Pressing an encoder's shaft flattens a snap dome, which joins two contacts moulded into a plastic base. This is the inner one.

Heights are from the board face; x and y are from the shaft axis.

- The 5.5 mm dome's rim sits at 1.0 mm. Its crown's underside is at 1.25 mm when open. It must touch this contact when flat, and go no further.
- The outer contact is a ring, 2.2 to 3.0 mm in radius, top at 1.0 mm, with a 1.6 mm opening toward +y. Its lead lies beyond x = −1.8 mm.
- Code tracks lie above, undersides at 1.3 mm. Keep 0.25 mm from these and from the outer contact.
- Leave the base at y = 6 mm between 0.8 and 1.0 mm high, on the mould's seam for switch leads.
- End in a 1.0 mm hole at x = 2.5, y = 7.0 mm, through a 1.6 mm board.
- A 1.4 mm pad presses with up to 100 N; 20,000 presses at 5 V, 10 mA.
- 3,000,000 a year.

The contact has to pass under the dome's rim without touching it, yet meet the crown at rim height. So its 2.8 mm pad lies low, with its face at 0.75 mm, and a dimple raises the middle by 0.25 mm to 1.0 mm. The dome then closes exactly flat.

The dimple's top is 1.4 mm across, matching the pad that presses it. Its edge is 0.23 mm from the open dome, which the dome's small travel dictates. The dimple is hollow underneath, and the resin there stops 0.05 mm short of it, so the 100 N push needs a test.

A 0.8 mm lead leaves through the ring's opening with 0.4 mm on each side. Beyond the rim, between 3.1 and 3.8 mm from the axis, it steps up to the height of the seam, then turns toward its pin.

Brass C260, 0.2 mm thick with 2 µm of silver, is enough for a contact that doesn't flex. It is stamped and formed in a strip with the outer contact. A bead stiffens the pin.

The model, in OpenSCAD:

```openscad
// Centre contact.

$fn = 96;
eps = 0.01;

body_x = 11.0;
body_h = 6.4;
strip_t = 0.2;
strip_r = 0.6;
switch_z = 1.0;
dish_z = 0.75;
centre_d = 2.8;
dimple_d = 1.4;
lead_w = 0.8;
dimple_h = switch_z - dish_z;
jog_y = [3.1, 3.8];
lead_y = 5.0;
pin_pitch = 2.5;
switch_row = 7.0;  // this pin and the outer contact's stand in one row, two pitches apart
pin_w = 0.8;
pin_l = 3.6;
root_w = 1.4;
root_z = 0.2;
root_taper = 0.2;
// a bead stiffens each pin, round its bend and down to near its tip
bead_w = 0.2;
bead_h = 0.1;
bead_y = 6.2;
bead_end = 0.8;
outer_z = switch_z - strip_t / 2;
centre_z = dish_z - strip_t / 2;

bend_r = strip_r + strip_t / 2;  // of the strip's middle plane
jog_angle = atan2(outer_z - centre_z, jog_y[1] - jog_y[0]);
jog_t = bend_r * tan(jog_angle / 2);  // from a corner of the jog to the ends of its arc

function arc(centre, r, start, end) =
    let (n = ceil(abs(end - start) * $fn / 360))
    [for (i = [0:n]) let (a = start + (end - start) * i / n) centre + r * [cos(a), sin(a)]];

function reverse(points) = [for (i = [len(points) - 1:-1:0]) points[i]];

// The bend above a pin, at a height above the strip's middle plane.
function pin_bend(height) =
    arc([switch_row - bend_r, outer_z - bend_r], bend_r + height, 90, 0);

// The side view of the contact, at a height above the strip's middle plane.
function strip_side(height) = concat(
    [[-centre_d, centre_z + height]],
    arc([jog_y[0] - jog_t, centre_z + bend_r], bend_r - height, -90, jog_angle - 90),
    arc([jog_y[1] + jog_t, outer_z - bend_r], bend_r + height, 90 + jog_angle, 90),
    pin_bend(height),
    [[switch_row + height, -pin_l - eps]]
);

// A wide strip bent along the side view of the contact.
module strip() {
    rotate([90, 0, 90])
        linear_extrude(2 * body_x, center = true)
            polygon(concat(strip_side(strip_t / 2), reverse(strip_side(-strip_t / 2))));
}

// A pin below its bend, seen from the front.
module pin_outline(x) {
    root_end = root_w / 2 - root_taper / tan(35);
    translate([x, 0, 0])
        rotate([90, 0, 0])
            linear_extrude(4 * switch_row, center = true)
                polygon(concat(
                    arc([0, pin_w / 2 - pin_l], pin_w / 2, 180, 360),
                    [
                        [pin_w / 2, root_z - root_taper],
                        [root_end, root_z - root_taper],
                        [root_w / 2, root_z],
                        [body_x, root_z],
                        [body_x, body_h],
                        [-body_x, body_h],
                        [-body_x, root_z],
                        [-root_w / 2, root_z],
                        [-root_end, root_z - root_taper],
                        [-pin_w / 2, root_z - root_taper],
                    ]
                ));
}

// The wide part of a pin, from inside the base to beyond its bend.
module root_plan(x, start, row) {
    translate([x - root_w / 2, start - strip_t / 2])
        square([root_w, row - start + 2 * strip_t]);
}

module lead_plan() {
    inner_r = strip_t;
    outer_r = strip_t + lead_w;
    corner = [lead_w / 2 + inner_r, lead_y - lead_w / 2 - inner_r];
    polygon(concat(
        [[-lead_w / 2, 0]],
        arc(corner, outer_r, 180, 90),
        [
            [pin_pitch, lead_y + lead_w / 2],
            [pin_pitch, lead_y - lead_w / 2],
        ],
        arc(corner, inner_r, 90, 180),
        [[lead_w / 2, 0]]
    ));
}

module centre_plan() {
    linear_extrude(2 * body_h, center = true) {
        circle(d = centre_d);
        lead_plan();
        root_plan(pin_pitch, lead_y - lead_w / 2 + strip_t / 2, switch_row);
    }
}

// A bead's outside or inside, swept along a pin's middle plane; height is that of its foot above this plane.
module bead(x, height) {
    profile = [
        [-bead_w / 2 - bead_h, height - eps],
        [bead_w / 2 + bead_h, height - eps],
        [bead_w / 2 + bead_h, height],
        [bead_w / 2, height + bead_h],
        [-bead_w / 2, height + bead_h],
        [-bead_w / 2 - bead_h, height],
    ];
    rails = [for (p = profile) concat(
        [[bead_y, outer_z + p[1]]],
        pin_bend(p[1]),
        [[switch_row + p[1], bead_end - pin_l]]
    )];
    m = len(profile);
    n = len(rails[0]);
    polyhedron(
        points = [for (i = [0:m - 1]) for (q = rails[i]) [x + profile[i][0], q[0], q[1]]],
        faces = concat(
            [[for (i = [m - 1:-1:0]) i * n]],
            [[for (i = [0:m - 1]) i * n + n - 1]],
            [for (i = [0:m - 1]) for (j = [0:n - 2])
                let (k = (i + 1) % m)
                [i * n + j, k * n + j, k * n + j + 1, i * n + j + 1]]
        )
    );
}

// The foot of the cone reaches eps below z.
module dimple(z) {
    translate([0, 0, z])
        rotate_extrude()
            polygon([
                [0, -eps],
                [dimple_d / 2 + dimple_h, -eps],
                [dimple_d / 2 + dimple_h, 0],
                [dimple_d / 2, dimple_h],
                [0, dimple_h],
            ]);
}

module contact() {
    difference() {
        union() {
            intersection() {
                strip();
                centre_plan();
                pin_outline(pin_pitch);
            }
            bead(pin_pitch, strip_t / 2);
            dimple(dish_z);
        }
        bead(pin_pitch, -strip_t / 2);
        dimple(dish_z - strip_t);
    }
}

contact();
```
